A locknut M8×1, 13 mm across flats and 4 high, must clamp the inner rings of two 708 bearings on the 8 mm journal of a vertical ball screw, but it can't sit directly under them. Below the lower bearing's face the housing narrows to an 18 mm bore for 4 mm and then opens into a 26 mm chamber, while the journal's thread runs from 5 to 13 mm below that face; the inner ring is 12.5 mm across. Something must carry the clamping force from nut to ring, with thrust reversals up to 255 N, in 200 screws a year.

Length is the real choice. Under 5 mm, the nut would run out of thread before it clamps. Over 9 mm, it would hang off the thread's end. At 7 mm the nut sits between 7 and 11 mm below the bearing, with 2 mm of thread to spare at each end. It also lies 3 mm beyond the narrow bore, in the chamber, where a spanner has room.

The outside is 12 mm, so the sleeve presses on the inner ring only and clears the 18 mm bore by 3 mm all round. The 8.2 mm bore slips over the journal.

It is turned from free-cutting steel and faced on both ends, since faces out of parallel would tilt the nut and bend the journal. Blackening adds almost no thickness, and keeps rust off as long as it's oiled.

CAD program (build123d, mm):

```python
"""Z spacer."""

from build123d import *

LOW = (Align.CENTER, Align.CENTER, Align.MIN)
Z_BEARING = (8, 22, 7)
Z_SPACER_D = 12
Z_SPACER_L = 7


def disc(d, z0, z1, centre=(0, 0), mode=Mode.ADD):
    with Locations((*centre, min(z0, z1))):
        Cylinder(d / 2, abs(z1 - z0), align=LOW, mode=mode)


outside = Z_SPACER_D
inside = Z_BEARING[0] + 0.2
length = Z_SPACER_L

with BuildPart() as part:
    disc(outside, 0, length)
    disc(inside, 0, length, mode=Mode.SUBTRACT)

result = part.part
```
